- The rear half of a hollow bracket that hangs a spray atomizer and its valve under a drone's motor.
- Datum: the rotor's axis is x = 0. x points outward along the arm, y up, and the split plane is z = 0. All sizes in mm.
- Stem: 18 tube on the rotor axis, ending at y = -200. One M4 screw enters this half square to the split at y = -158, through a collar of 35.7 bore that slips over from above, and its tip enters a 4.2 cross hole in the tube.
- Atomizer: hangs at x = -66 by a 23.9 neck, under a 30 flange whose top is at y = -314.
- Valve: held at y = -256 by a 19.9 neck lying along x, with its 28 coil inboard. Its 10 hose comes down the stem, beside the atomizer's 4.8 lead.
- Front half: 2.9 self-tapping screws at (±16.7, -204), (-28, -300), (-78, -274).
- Load: about 0.3 kg at 1.5 g; motor torque 0.3 N m.
- Pesticide, vibration.
- 60,000 a year.

The loads are a few newtons, so the shape follows the hose and the lead. A split shell lets the fitter lay valve, hose and motor in place and then close it, where a one-piece arm would have to be threaded blind.

PA6-GF30 is stiff enough with a 2.2 mm wall and takes the screws directly. The shell cranks from the stem inboard to x = -94 and is 21 mm deep. Half-round ports hold the parts by their own necks: 24 mm for the atomizer, whose flange rests inside, and 20 mm for the valve.

Around the stem the neck is 34.8 mm across and hollow, with narrow ribs that grip the tube. Two of the four pilot bosses stand just below, so their screws pull the halves onto the stem. A tapped M4 boss at y = -158 takes the screw that carries and clocks the lance.

The face stops 0.25 mm short of the split, so the clamped parts take the load. Every port runs out through the wall, and the core needs no slides.

The model, in CadQuery:

```python
"""Lance back. The sizes below have y up, as in the brief; the last step mirrors the part, so in the finished solid y runs down and z runs from the split into this half."""

from math import radians, tan
import cadquery as cq

STEM_D = 18
NECK_D = 34.8
NECK_TOP = -145.2
LANCE = [(21, -193), (-22, -190), (-88, -266), (-94, -320), (-14, -320), (-10, -228), (23, -222)]
LANCE_HALF, LANCE_WALL, LANCE_SCREWS, VALVE_AT = 21, 2.2, [(16.7, -204), (-16.7, -204), (-28, -300), (-78, -274)], (6, -256)  # the first two screws clamp the stem
SPINNER_X = -66
SPINNER_Z = -383
SPINNER_H = 63
CORNER_R = 1.2
SLIT = 0.25  # each half of a split clamp stands so far off its middle
PEG_D, PEG_Z = 4, -158


def lance_outline():
    """A polygon with its corners rounded."""
    wire = cq.Wire.makePolygon([cq.Vector(x, y, 0) for x, y in LANCE], close=True)
    return wire.fillet2D(7, wire.Vertices())


def post(d, z, h, draft, at):
    """Round bosses or cored holes, d across at z, narrowing over h (downward if negative)."""
    tip = d / 2 - abs(h) * tan(radians(draft))
    cone = cq.Solid.makeCone(d / 2, tip, abs(h), cq.Vector(0, 0, 0), cq.Vector(0, 0, 1 if h > 0 else -1))
    return cq.Workplane("XY", origin=(0, 0, z)).pushPoints(at).eachpoint(lambda loc: cone.moved(loc), True)


def turned(profile, start=(0, 0), out=(0, 1)):
    """Revolves a profile of (radius, distance from start) about the direction out."""
    plane = cq.Plane(origin=(start[0], start[1], 0), xDir=(0, 0, -1), normal=(out[1], -out[0], 0))
    return cq.Workplane(plane).polyline(profile).close().revolve(360, (0, 0, 0), (0, 1, 0))


def lance_body():
    """In the shell's frame: y up the rotor axis, z square to the split."""
    r = NECK_D / 2
    neck = (
        turned([(0, NECK_TOP + 0.15), (r, NECK_TOP - 0.15), (r, -180.6), (r - 0.8, -181.4), (r - 0.8, -182.6), (r, -183.4), (r, -198), (0, -198)])
        .edges("%CIRCLE")
        .edges(cq.selectors.NearestToPointSelector((0, NECK_TOP - 0.15, 0)))
        .fillet(LANCE_WALL)
    )
    return (
        cq.Workplane("XY")
        .newObject([lance_outline()])
        .toPending()
        .extrude(LANCE_HALF, taper=1)
        .faces(">Z")
        .edges()
        .chamfer(3)
        .union(neck)
    )


def lance_ports():
    """For stem, motor, valve and hose. Each runs out beyond the wall in a cone."""
    ports = [(STEM_D, (0, -200), (0, 1), 58), (24, (SPINNER_X, SPINNER_Z + SPINNER_H + 6), (0, -1), 8), (20, (-20, VALVE_AT[1]), (1, 0), 12), (12, (VALVE_AT[0], VALVE_AT[1] + 40), (0, -1), 14)]
    return [turned([(0, 0), (d / 2, 0), (d / 2, length), (0, length + d / 2)], start, out) for d, start, out, length in ports]


def lance_room():
    room = (
        cq.Workplane("XY")
        .newObject(lance_outline().offset2D(-LANCE_WALL))
        .toPending()
        .extrude(LANCE_HALF - LANCE_WALL, taper=1)
        .faces(">Z")
        .edges()
        .chamfer(2)
    )
    for port in lance_ports():
        room = room.union(port)
    for top, low in ((-147.7, -168), (-170, -181), (-183, -190.5)):  # ribs between these rooms grip the stem
        room = room.union(
            turned([(0, top + 0.3), (15.2, top), (15.2, low), (0, low - 0.3)])
            .edges("%CIRCLE")
            .fillet(CORNER_R)
        )
    return room.cut(post(6.6, LANCE_HALF - 1, 1 - LANCE_HALF, 0.8, LANCE_SCREWS))


piece = (
    lance_body()
    .cut(lance_room())
    .union(post(8.6, NECK_D / 2 - 1.2, (STEM_D - NECK_D) / 2 + 1.3, 1, [(0, PEG_Z)]))
    .cut(post(2.3, 0, LANCE_HALF - 2, 0.5, LANCE_SCREWS))
    .cut(cq.Workplane("XY", origin=(0, 0, SLIT)).rect(3000, 3000).extrude(-1500))
    .cut(cq.Workplane("XY", origin=(0, PEG_Z, NECK_D / 2)).circle(PEG_D / 2).extrude(-10))
)

result = piece.mirror("XZ")
```
